A robot's main switch must be easy to hit. This housing puts it on top of a side panel; make one.

Datum: the switch's centre, on the top of the panel's flange, with Y toward the panel.
- Flange: 2.3 mm sheet, its free edge at Y 6, its bend beginning at Y 21.3. Screws of 2.9 mm come up from below at X ±17, Y 14.
- Rocker switch: body 19 x 12.7 mm, frame 21 x 15 mm. It snaps into a wall 2 mm thick. Its terminals reach 17 mm below that wall's top and must not touch the flange.
- Leads come up from below, inboard of the flange.
- A hand may strike it with 50 N.
- It should stand out by its colour.

The switch has to sit inboard of the flange's edge so that its terminals and leads hang free. The housing therefore stands on the flange with only about half its width, from Y 6 to 21, and overhangs with the rest. It ends just short of the bend, so it lies flat.

It is a block of 48 x 32 x 17 mm. At that height the terminals end about level with the flange. A cavity from below leaves a 2 mm top with an opening of 19.3 x 13 mm, which the switch snaps into.

A 50 N blow on the block's inboard rim, 17 mm out, tips it over the flange's edge with 0.85 N m. The two screws, 8 mm behind that edge, answer with about 53 N each, little for screws that bite 7 mm deep in plastic. A 5 mm skirt hangs down on the inboard side.

It is printed in dark red PETG with its top on the bed: the visible face comes out smooth, and the cavity needs no supports.

CAD program (build123d, mm):

```python
"""Switch housing. Stands on the side panel's flange (z = 0); the switch hangs inboard of it."""

from build123d import *

PILOT = 2.3  # for the 2.9 self-tapping screws
SWITCH_BOX = (48, 32, 17)
SWITCH_Y = 98
SWITCH_SCREWS = (-17, 17)
FLANGE_SCREW_Y = 112


def block(xs, ys, zs, mode=Mode.ADD):
    with Locations((min(xs), min(ys), min(zs))):
        Box(abs(xs[1] - xs[0]), abs(ys[1] - ys[0]), abs(zs[1] - zs[0]), align=Align.MIN, mode=mode)


def holes(plane, spots, d, depth=None):
    with Locations(plane), Locations(*spots):
        Hole(d / 2, depth)


length, width, height = SWITCH_BOX
with BuildPart() as housing:
    block((-length / 2, length / 2), (-11, width - 11), (0, height))
    fillet(housing.edges().filter_by(Axis.Z), 2)
    block((-length / 2 + 2, length / 2 - 2), (-11, -8.6), (-5, 0))
    block((-12, 12), (-8.4, 8.4), (0, height - 2), Mode.SUBTRACT)
    block((-9.65, 9.65), (-6.5, 6.5), (0, height), Mode.SUBTRACT)
    holes(Plane.XY.rotated((180, 0, 0)), [(x, SWITCH_Y - FLANGE_SCREW_Y) for x in SWITCH_SCREWS], PILOT, 10)

result = housing.part
```
